Design the carrier for a drone's battery and four electronic units. Datum: centre of the carrier, y along the battery.

The battery is 74 wide and weighs 1.9 kg. It lies from y = −76 to 104 on a 4 mm pad, with another 4 mm pad at its front end. Its rear end is held elsewhere. Two 16 mm straps go round it at y = ±57. It can push forward with 75 N.

Four M3 posts stand at (±26, ±45). A 12.5 mm slip ring comes up through the middle and sways a little. Thin leads rise near x = 44. On the left a 38 x 55 flight controller sits on gel pads, centred at x = −59. On the right three modules, 27 wide, are centred at x = 64.5, y = −30, 0 and 30, each with two M2.5 threads 18 apart. All four have their plugs underneath.

The shell comes down over the loaded carrier, without the battery; its mouth is a hexagon 158 across flats, two of them at x = ±79. Fifty a year.

One sheet can hold everything, so I cut it by laser from 1.5 mm 5052, which bends well, and fold up a single tab. The middle is 74 x 136 mm under the battery. Wings 84 mm long bring the width to 156 mm and carry the controller and the modules.

The tab is the front stop, 24 mm wide and 16 high, with its inner face at y = −80 to leave room for the pad. The battery's 75 N acts about 8 mm above the bend: 600 N mm / 9 mm³ = 67 MPa, well below yield.

Each strap passes two slots at x = ±20, so it stays threaded in the tray while the battery is out. Windows 7 mm wide lie under the plugs of the four units, and a slot of 44 x 8 mm passes the leads. The 16 mm hole in the middle gives the slip ring 1.75 mm all round. The post screws lie under the battery, where the pad covers their heads.

CAD program (build123d, mm):

```python
"""Battery tray."""

from math import cos, radians, sin
from build123d import *

CORNER_ANGLES = [60, 120, 240, 300]
POST_RADIUS = 52
SHELF_SHEET, CARRIER_W, CARRIER_L, WING_SPAN, WING_L, STOP_W, STOP_H = 1.5, 74, 136, 156, 84, 24, 16
CARRIER_SLOT_X, CARRIER_SLOT_L, CARRIER_SLOT_W, CARRIER_EYE = 42.5, 44, 8, 16
BATTERY_FRONT = -76
BATTERY_PAD = 4
STRAP_Y = 57
STRAP_SLOT_X = 20
STRAP_SLOT = (2.5, 17.5)
CONTROLLER_X = -59
MODULE_X = 64.5
MODULE_SCREWS = (-9, 9)
MODULES = {"video": (-30, 22), "gimbal": (0, 34), "receiver": (30, 18)}  # middle and length along y
WINDOW_W, WINDOWS = 7, {"controller": (CONTROLLER_X, 0, 22), **{name: (MODULE_X, MODULES[name][0], length) for name, length in (("video", 9), ("gimbal", 16), ("receiver", 9))}}  # a plug passes each
CLEAR = {2: 2.3, 2.5: 2.8, 3: 3.3}


def polar(radius, angle):
    return radius * cos(radians(angle)), radius * sin(radians(angle))


def outline(corners):
    """A face through corners (x, y) and rounded corners (x, y, radius)."""
    face = Face(Wire.make_polygon([c[:2] for c in corners]))
    for x, y, radius in (c for c in corners if len(c) > 2):
        face = face.fillet_2d(radius, [face.vertices().sort_by_distance((x, y, 0))[0]])
    return face if face.normal_at().Z > 0 else -face


def upstand(width, height, t):
    """A tab that leaves its sheet along x at the origin and is bent up at a radius of t."""
    with BuildPart() as tab:
        with BuildSketch(Plane.XZ):
            with BuildLine():
                RadiusArc((0, 0), (2 * t, 2 * t), -2 * t)
                Polyline((2 * t, 2 * t), (2 * t, height), (t, height), (t, 2 * t))
                RadiusArc((t, 2 * t), (0, t), t)
                Line((0, t), (0, 0))
            make_face()
        extrude(amount=width / 2, both=True)
    return tab.part


POSTS = [polar(POST_RADIUS, a) for a in CORNER_ANGLES]


def carrier_corners(stop):
    """The battery tray's outline, with the end stop's tongue reaching to y = stop."""
    x, y, wing = CARRIER_W / 2, CARRIER_L / 2, WING_L / 2
    half = [(STOP_W / 2, stop), (STOP_W / 2, -y, 2), (x, -y, 1), (x, -wing, 3), (WING_SPAN / 2, -wing, 4), (WING_SPAN / 2, wing, 4), (x, wing, 3), (x, y, 1)]
    return half + [(-c[0], *c[1:]) for c in half[::-1]]


MODULE_HOLES = [(MODULE_X + x, y) for y, _ in MODULES.values() for x in MODULE_SCREWS]
CARRIER_HOLES = [([(0, 0)], CARRIER_EYE), (POSTS, CLEAR[3]), (MODULE_HOLES, CLEAR[2.5])]
STOP_FROM = BATTERY_FRONT - BATTERY_PAD + SHELF_SHEET

with BuildPart() as tray:
    with BuildSketch():
        add(outline(carrier_corners(STOP_FROM)))
        for places, d in CARRIER_HOLES:
            with Locations(*places):
                Circle(d / 2, mode=Mode.SUBTRACT)
        with Locations((CARRIER_SLOT_X, 0)):
            SlotOverall(CARRIER_SLOT_L, CARRIER_SLOT_W, rotation=90, mode=Mode.SUBTRACT)
        with GridLocations(2 * STRAP_SLOT_X, 2 * STRAP_Y, 2, 2):
            RectangleRounded(*STRAP_SLOT, 0.6, mode=Mode.SUBTRACT)
        for x, y, length in WINDOWS.values():
            with Locations((x, y)):
                RectangleRounded(WINDOW_W, length, 1, mode=Mode.SUBTRACT)
    extrude(amount=SHELF_SHEET)
    with Locations(Pos(0, STOP_FROM) * Rot(0, 0, -90)):
        add(upstand(STOP_W, STOP_H, SHELF_SHEET))

result = tray.part
```
